- Covers the top and both ends of a desk box with five small motors. Labs take it off to change worn tendons.
- Datum: the desk, the outside of the box's front, and the middle of its width.
- The box below is a sheet tray 170 mm wide and 110 deep, with front and back walls 100 high and open ends.
- A solid rail inside reaches both ends at x ±85. Each end has M3 threads at 9.2 and 23.2 mm from the front, height 80.
- The motors stand between heights 5 and 75 and warm up when they hold a force for minutes. Their spools reach height 90.
- No load but handling.
- One per box, 30 a year, for an indoor desk.

Lifting one piece off should open the box from above and from both ends. The lid is therefore an upside-down U of 1.2 mm 5052-H32 sheet, laser cut and bent twice, with four 3.4 mm holes for the screws into the rail.

Its inside width is 170.8 mm, 0.8 mm more than the tray and rail, because lid and tray are both painted. At 170 mm, two coats at each end, of about 0.08 mm each, overlap by 0.3 mm in all. The flanges can spring apart lower down, but not just under the bends, where the tray's wall corners sit, so a lid of that width jams there. The 0.8 mm takes the paint and leaves about 0.5 mm for the bending tolerance; the screws then draw the ends in to the rail. The inside of the top lies at 102 mm, 2 mm above the tray's walls. Without that step the wall corners would foul the 2 mm bend radius. The lower edges stop 1 mm above the desk, so the lid never rests on it.

Each end has eight slots of 4 x 20 mm in two rows, from height 10 to 58, beside the motors. There is no fan: cool air comes in through the slots, and warm air rises and leaves by the 2 mm gaps over the tray's front and back walls.

The part in FreeCAD (millimetres):

```python
"""Actuator lid."""

import FreeCAD as App
import Part
from FreeCAD import Vector

CLEAR = {1.6: 1.8, 2: 2.4, 2.5: 2.9, 3: 3.4, 4: 4.5, 5: 5.5, 6: 6.6}
BOX_L = 170
BOX_D = 110
BOX_H = 100
BOX_T = 1.2
BOX_BEND = 2
RAIL_Z = 75
RAIL_T = 10
LID_SCREWS = (8, 22)
LID_PLAY = 0.4  # at each end, for two coats of paint and the bending tolerance

LID_SEATS = [(BOX_T + y, RAIL_Z + RAIL_T / 2) for y in LID_SCREWS]


def bent(half, y0, y1, z0, z1, r):
    """A block with its two long top edges rounded."""
    block = Part.makeBox(2 * half, y1 - y0, z1 - z0, Vector(-half, y0, z0))
    edges = [e for e in block.Edges if e.CenterOfMass.z > z1 - 0.01 and abs(e.CenterOfMass.x) > half - 0.01]
    return block.makeFillet(r, edges)


def channel(half, height, length, top):
    """A U of sheet, open downward, with its outside at +-half and at the top."""
    outer = bent(half, 0, length, top - height, top, BOX_BEND + BOX_T)
    inner = bent(half - BOX_T, -10, length + 10, top - height - 10, top - BOX_T, BOX_BEND)
    return outer.cut(inner)


LID_H, LID_GAP = BOX_H + BOX_T + BOX_BEND, 1
LID_VENTS = [(y, z) for y in (20, 43, 66, 89) for z in (20, 48)]


def vent(y, z):
    slot = Part.makeBox(2 * BOX_L, 4, 20, Vector(-BOX_L, y - 2, z - 10))
    return slot.makeFillet(1.9, [e for e in slot.Edges if e.Length > 2 * BOX_L - 0.01])


lid = channel(BOX_L / 2 + LID_PLAY + BOX_T, LID_H - LID_GAP, BOX_D, LID_H)
for y, z in LID_SEATS:
    lid = lid.cut(Part.makeCylinder(CLEAR[3] / 2, 2 * BOX_L, Vector(-BOX_L, y, z), Vector(1, 0, 0)))
for y, z in LID_VENTS:
    lid = lid.cut(vent(y, z))

result = lid
Part.show(result)
```
